- One is needed a year, for the hip joint of a powered leg brace used indoors.
- Its job is to end the joint's travel and spread the stop's push in a soft plate.
- Datum: the hip axis and the plate's outer face.
- Moving neighbour: a 9 mm round stud at 29 mm radius. It reaches 6 mm below the outer face, with a 0.5 mm chamfer at its tip, and must travel 120° between its end positions.
- Fixed neighbour: an ABS plate, 8 mm thick, yield about 40 MPa. It can be cut to suit, but must stay closed on the wearer's side.
- Room: an axle flange seats on the plate out to 21 mm radius; the plate's edge comes as near as 40 mm to the axis.
- Worst load: the wearer leans on the stop with 50 N·m, so the stud pushes with 1,720 N.

Pressed straight on the ABS, the 9 mm stud would load it with 1,720 / (9 × 5.5) = 35 MPa, too near its yield. A liner 16 mm wide and 6 mm thick passes the push on at 30 mm radius: 1,670 / 96 = 17 MPa.

Milled 6061 is enough, as the stud presses it with about 38 MPa over 9 × 5 mm. The slot is 9.5 mm wide, so the stud runs free, and its round ends meet the stud over a broad arc.

The outline is centred on 30 mm radius although the slot runs at 29. It then spans 22 to 38 mm and leaves the axle flange's seat on solid plastic; centred on 29, it would reach in to 21. At 6 mm thick it can lie just under the plate's face and still leave a closed floor. It has no screw holes: it is bedded in epoxy.

The model, in build123d:

```python
"""Stop liner. z = 0 on its underside, 6.5 below the plate's outer face; the hip axis is the z axis. Bedded in epoxy in the hip plate's pocket. The stud meets the ends of its slot, and it bears on the ABS with its whole width."""

import math
from build123d import *

HIP_RANGE = (-20, 100)


def polar(radius, angle, centre=(0, 0)):
    return (centre[0] + radius * math.cos(math.radians(angle)), centre[1] + radius * math.sin(math.radians(angle)))


STUD_R = 29
STOP_SLOT = 9.5
LINER_R = 30
LINER_W = 16
LINER_T = 6
LINER_MIDDLE = sum(HIP_RANGE) / 2


def arc_slot(radius, arc, width):
    return SlotArc(Edge.make_three_point_arc(*[polar(radius, a) for a in (arc[0], sum(arc) / 2, arc[1])]), width, mode=Mode.PRIVATE).face()


def stop_slot(pin, travel, radius=STUD_R, width=STOP_SLOT):
    return arc_slot(radius, [pin + a for a in travel], width)


def liner_faces():
    """The liner's outline and its slot, about +x."""
    return stop_slot(-LINER_MIDDLE, HIP_RANGE, LINER_R, LINER_W), stop_slot(-LINER_MIDDLE, HIP_RANGE)


rim, slot = liner_faces()
with BuildPart() as liner:
    with BuildSketch():
        add(rim)
        add(slot, mode=Mode.SUBTRACT)
    extrude(amount=LINER_T)

result = liner.part
```
